- One of two fore-and-aft beams under a drone's wing. It carries two lift rotors, two legs and one side of the tail.
- Datum: the wing's main spar line; y aft.
- Wing saddles, 25 mm long, at y -70 and 95. Legs at y -281 and 412.
- Rotor axes at y -656 and 672, each on two collars 44 mm either side. Each rotor lifts up to 163 N.
- All these fittings have round seats of 40.2 to 40.3 mm. Their places and angles must repeat without measuring.
- The tail's socket covers y 1,205 to 1,300 and is held by an upright M4 bolt at y 1,218.
- Cables inside enter from above at y 55 through a 17.8 mm socket neck, and leave upward at y -474 and 854 through 20 mm grommets. A bonded 1.4 mm aluminium sleeve surrounds the beam from y 12 to 82.
- Must fit a 2.4 m van floor; 60 a year.

The fittings fix a 40 mm outside diameter, and the cables ask for a hollow middle. A 6061-T6 tube with a 1.5 mm wall does both, needs only sawing and drilling, and weighs about 0.98 kg.

The moment at the front saddle's edge is 163 N × 574 mm = 94 N m. With a section modulus of 1,683 mm³ that is 56 MPa. It is about as high between the saddles, where the sleeve makes up for the cable hole. Bending ahead of the saddle lifts the rotor 4.4 mm.

The tube runs from y -710 to 1,300, so it is 2,010 mm long and fits the van.

Eight 4 mm cross holes take pins that set the saddles, legs and collars. They lie at mid-height, where bending stress is lowest, and one drilling jig makes them all, so every fitting lines up. The cable holes, 18 and 20 mm, go through the top wall only. A 4.5 mm hole right through takes the tail bolt.

CAD program (CadQuery, mm):

```python
"""Boom. All its holes are drilled in one jig. Cross pins on the neutral axis set the place and angle of saddles, leg roots and motor collars."""

import cadquery as cq

BOOM_D = 40
BOOM_WALL = 1.5
ROTOR_Y = (-656, 672)
LEG_Y = (-281, 412)
BOLT_Y = (-70, 95)
BOOM_FROM = -710
BOOM_TO = 1300
TAIL_BOLT_Y = 1218
WIRE_HOLE = 20
POD_WIRE_Y = 182
BOOM_PLUG_Y = 55
BOOM_SOCKET_HOLE = 18
BOOM_PIN = (4, 45)
CLAMP_BOLTS = (54, 88)


def both(half):
    return -half, half


BOOM_WAYS = [(BOOM_PLUG_Y, BOOM_SOCKET_HOLE), *((y + POD_WIRE_Y, WIRE_HOLE) for y in ROTOR_Y)]
BOOM_PIN_Y = (*BOLT_Y, *LEG_Y, *(y + dy for y in ROTOR_Y for dy in both(CLAMP_BOLTS[1] / 2)))

boom = (
    cq.Workplane("XZ", origin=(0, BOOM_FROM, 0))
    .circle(BOOM_D / 2)
    .circle(BOOM_D / 2 - BOOM_WALL)
    .extrude(-(BOOM_TO - BOOM_FROM))
)
for y, d in BOOM_WAYS:
    boom = boom.cut(cq.Workplane("XY").center(0, y).circle(d / 2).extrude(BOOM_D))

pins = (
    cq.Workplane("YZ")
    .pushPoints([(y, 0) for y in BOOM_PIN_Y])
    .circle(BOOM_PIN[0] / 2)
    .extrude(BOOM_D, both=True)
)
tail_bolt = cq.Workplane("XY").center(0, TAIL_BOLT_Y).circle(4.5 / 2).extrude(BOOM_D, both=True)

result = boom.cut(pins).cut(tail_bolt)
```
